A small servo tilts a sealed camera body. This part joins the two and is also the shaft on which that side of the body turns. z runs outward from the outer face of the body's aluminium lid.

- Lid: 6 mm thick, with a 12 mm bore. Nothing may stand out inside.
- Lip seal with a 14 mm bore, from z = 1 to 4.
- Ball bearing 12 x 21 x 5, from z = 4.3 to 9.3. It must go on by hand, because a press force would pass through its balls and the servo; retaining compound holds it.
- Servo: face at z = 12, shaft 5.96 mm in diameter with one flat, 5.46 mm across, reaching to z = -1.

The torque is 1 Nm, 2 Nm at peak, over 135° of travel. The seal runs wet and gritty. Needed: 40 a year.

The lip seal runs on this part in wet grit, so I choose stainless steel; aluminium would wear and pit there. 303 turns well, and a broach cuts the bore for the servo's flat.

There are three steps outside. The inner end is 12.04 mm in diameter and 6 mm long, a press fit in the lid that ends flush inside. Next comes a 14 mm land for the seal, up to z = 4.3, whose end is the bearing's shoulder. The journal is 11.98 mm, so the bearing slides on by hand and leaves a film for the compound. It ends at z = 10.3, 1 mm past the bearing and 1.7 mm short of the servo.

The bore is 6 mm with a flat at 5.5 mm, 0.04 mm over the shaft both ways. It goes right through, so the broach can pass, and the shaft engages over 11.3 mm.

The part in build123d (millimetres):

```python
"""Trunnion. Its bore takes the servo's shaft."""

from build123d import *

CHEEK_X = 28
TILT_BEARING = (12, 21, 5)
TILT_SEAL, TILT_BEARING_Z = (14, 21.2, 3), 3.3  # the lip seal, and the bearing's distance from the seal's near face at z = 1
TILT_JOURNAL = TILT_BEARING[0] - 0.02  # slides into its bearing by hand, so that no press force passes the balls
TRUNNION_BORE = 6
TRUNNION_FLAT = 5.5
CAMERA_HALF = 27
CAMERA_WALL = 6


def chamfered(outline):
    """(radius, z) corners of a turned outline, from (diameter, z) or (diameter, z, chamfer)."""
    points, out = [Vector(c[0] / 2, c[1]) for c in outline], []
    for k, corner in enumerate(outline):
        here, size = points[k], corner[2] if len(corner) > 2 else 0
        ends = (points[k - 1], points[(k + 1) % len(points)]) if size else ()
        out += [here + (end - here).normalized() * size for end in ends] or [here]
    return [(p.X, p.Y) for p in out]


def turned(outline):
    """The half section of a round piece about z."""
    with BuildSketch(Plane.XZ) as section:
        Polygon(*chamfered(outline))
    return section.sketch


TRUNNION_GAP = CHEEK_X - CAMERA_HALF
TRUNNION_SHOULDER = TRUNNION_GAP + TILT_BEARING_Z
TRUNNION_END = TRUNNION_SHOULDER + TILT_BEARING[2] + 1
TRUNNION_SKIN = [  # press seat, land for the seal, journal
    (TILT_BEARING[0] + 0.04, -CAMERA_WALL, 0.5), (TILT_BEARING[0] + 0.04, 0), (TILT_SEAL[0], 0), (TILT_SEAL[0], TRUNNION_SHOULDER, 0.3),
    (TILT_JOURNAL, TRUNNION_SHOULDER), (TILT_JOURNAL, TRUNNION_END, 0.5)]


def flatted(play):
    """The section of the bore, or, with play on each side, that of the servo's shaft in it."""
    with BuildSketch() as section:
        Circle(TRUNNION_BORE / 2 - play)
        with Locations((TRUNNION_FLAT - TRUNNION_BORE / 2 - play, 0)):
            Rectangle(TRUNNION_BORE, TRUNNION_BORE, align=(Align.MIN, Align.CENTER), mode=Mode.SUBTRACT)
    return section.sketch


with BuildPart() as trunnion:
    revolve(turned([(0, -CAMERA_WALL), *TRUNNION_SKIN, (0, TRUNNION_END)]), axis=Axis.Z)
    extrude(flatted(0), amount=2 * TRUNNION_END, both=True, mode=Mode.SUBTRACT)

result = trunnion.part
```
